Anyone who tilts the table of a drill press must be able to read its angle in steps of 5 degrees, up to 45 each way. The scale lies on the rim of a fixed disc, 26.5 mm in radius round the tilt axis and straight for 8.5 mm behind the face that the table bears on; two 2 mm drive studs with 3.8 mm heads hold it, 53 degrees either side of the top and 4.5 mm behind that face. On the table a mark swings past, just in front of the face and at a radius of 27 mm. Nothing loads the scale, but oil, chips and wiping hands reach it; the yearly need is 5,000.

The mark swings at 27 mm and the disc's rim lies at 26.5 mm, so sheet 0.5 mm thick brings the scale level with the mark. The angle then reads the same from any side.

The strip is 8 mm wide and spans 120 degrees, 60 each way. That leaves room for both studs beyond the last ticks at 45 degrees, with their heads clear of them.

The ticks start at the edge next to the table, where the mark passes. Those at the tens are 4 mm long and those between them 2.5 mm. Five degrees are 2.4 mm apart on this radius, enough for lines 0.3 mm wide.

They are engraved 0.2 mm deep, because print would wear off under oily hands. Aluminium 5052 needs no coat indoors and bends easily to this radius. A laser engraves the flat strip and cuts its outline and holes, and then it is rolled.

The model, in CadQuery:

```python
"""Tilt scale. A strip rolled to the disc's rim, with a tick each 5 degrees.

The origin is on the tilt axis, in the middle of the strip's width: 4.5 mm behind the face that the table bears on.
+x points toward the table, +z to the top.
"""

from math import cos, radians, sin
import cadquery as cq

SIDES = (-1, 1)
TILT_D = 53
TILT_RANGE = 45
SCALE_T, TICK_W, TICK_DEPTH = 0.5, 0.3, 0.2
TILT_SCALE_W, TILT_SCALE_SPAN, TILT_RIVET_ANGLE, TILT_RIVET_HOLE = 8, 60, 53, 2.2
TILT_TICKS = [(angle, 2.5 if angle % 10 else 4) for angle in range(-TILT_RANGE, TILT_RANGE + 1, 5)]  # angle, length


def polar(radius, angle):
    return radius * cos(radians(angle)), radius * sin(radians(angle))


STUD_WAYS = [cq.Vector(0, *polar(1, 90 + s * TILT_RIVET_ANGLE)) for s in SIDES]

r, edge = TILT_D / 2, TILT_SCALE_W / 2
start, end = 90 - TILT_SCALE_SPAN, 90 + TILT_SCALE_SPAN
strip = (
    cq.Workplane("YZ")
    .moveTo(*polar(r, start))
    .threePointArc((0, r), polar(r, end))
    .lineTo(*polar(r + SCALE_T, end))
    .threePointArc((0, r + SCALE_T), polar(r + SCALE_T, start))
    .close()
    .extrude(edge, both=True)
)

for angle, length in TILT_TICKS:
    tick = (
        cq.Workplane("XY")
        .box(length, TICK_W, 1, centered=(False, True, False))
        .translate((edge - length, 0, r + SCALE_T - TICK_DEPTH))
        .rotate((0, 0, 0), (1, 0, 0), angle)
    )
    strip = strip.cut(tick)

for way in STUD_WAYS:
    plane = cq.Plane(origin=(0, 0, 0), xDir=(1, 0, 0), normal=way)
    strip = strip.cut(cq.Workplane(plane).circle(TILT_RIVET_HOLE / 2).extrude(TILT_D))

result = strip
```
